Closing the middle of a mower's wheel, this part hides the axle screw and has to come out whenever the wheel is removed. It sits in a disc with a 54 mm hole. Measured inward from the wheel's outer face, the hole's lip lies between 3 and 5.2 mm, and in front of it is a recess 62.8 mm across at the lip and 63.2 mm at its mouth, which lies at 0.6 mm. The screw's head reaches up to 3.9 mm depth on the axis, and the wheel's web lies at 13 mm. There is no load beyond knocks, vibration and wet grass. Production is 30,000 a year.

It has to snap in and out many times without a separate fastener, so I choose PP, which bends without cracking.

A 62 mm head rests on the disc's lip. Behind it a thin skirt, 53.7 mm across, passes through the hole and ends in a bead of 55 mm. The bead overlaps the 54 mm hole by 0.5 mm all round. Squeezing it through strains the skirt by about 0.5 / 27.5 = 1.8%, which PP takes repeatedly. Below the bead the skirt tapers, so it finds the hole by itself.

The groove between head and bead is 2.25 mm at the hole's edge for a 2.2 mm lip, so the cap does not rattle. The head is domed by 2.8 mm, and its hollow inside clears the axle screw by more than 4 mm. The gap round the head is about 0.7 mm at the recess's mouth but only 0.4 mm at the lip, where the head lies flat, so a blade would find nothing to lift. The rim therefore has a notch 10 mm wide, cut back by 1.5 mm, with its underside rising outward at 45° from 55 mm across. That leaves 1.2 mm between the underside and the edge of the recess, so a 0.8 mm screwdriver laid over this edge gets under the head. Two slides form the groove and the notch, which lies at the middle of one.

The cap must also come out, and a bead with a square face toward the lip would hook there instead of squeezing the skirt. So that face slopes at 45°, passing 54 mm across at 5.25 mm depth and reaching 55 mm at 5.75 mm. Even at a friction of 0.3, only a face steeper than arctan(1 / 0.3) = 73° to the axle would hook.

The model, in build123d:

```python
"""Wheel cap."""

import math
from build123d import *

CAP_R = 31


def outline(corners, grow=0, plane=Plane.XY):
    """A closed wire through corners (u, v) or (u, v, radius), counter-clockwise, moved outward by grow."""
    edges, ends = [], []
    for k, corner in enumerate(corners):
        before, at, after = (Vector(*c[:2]) for c in (corners[k - 1], corner, corners[(k + 1) % len(corners)]))
        a, b = (at - before).normalized(), (after - at).normalized()
        turn = math.atan2(a.cross(b).Z, a.dot(b))
        out = Vector(a.Y + b.Y, -a.X - b.X).normalized()
        at += out * (grow / math.cos(turn / 2))
        r = max(corner[2] + grow * math.copysign(1, turn), 0.3) if len(corner) > 2 else 0
        back = r * math.tan(abs(turn) / 2)
        ends.append((at - a * back, at - out * math.copysign(r / math.cos(turn / 2) - r, turn) if r else None, at + b * back))
    for (start, middle, end), following in zip(ends, ends[1:] + ends[:1]):
        if middle is not None:
            edges.append(Edge.make_three_point_arc(*map(plane.from_local_coords, (start, middle, end))))
        if (following[0] - end).length > 1e-6:
            edges.append(Edge.make_line(plane.from_local_coords(end), plane.from_local_coords(following[0])))
    return Wire(edges)


def turned(corners):
    """A body of revolution about z, from corners (r, z) or (r, z, radius)."""
    return Solid.revolve(Face(outline(corners, plane=Plane.XZ)), 360, Axis.Z)


with BuildPart() as cap:
    add(turned([(0, 0.6), (12, 0.6, 140), (25.2, -1.4), (25.4, -10), (26.6, -10), (27.5, -6.2), (27.5, -5.75), (26.85, -5.1), (26.85, -3), (CAP_R, -3), (CAP_R - 0.1, -0.2), (12, 2.6, 130), (0, 2.6)]))
    # notch that lets a screwdriver under the head
    add(Solid.extrude(Face(outline([(27, -3.5), (32, -3.5), (32, 1), (29.5, 1), (29.5, -1)], plane=Plane.XZ.offset(-5))), (0, -10, 0)), mode=Mode.SUBTRACT)

result = cap.part
```
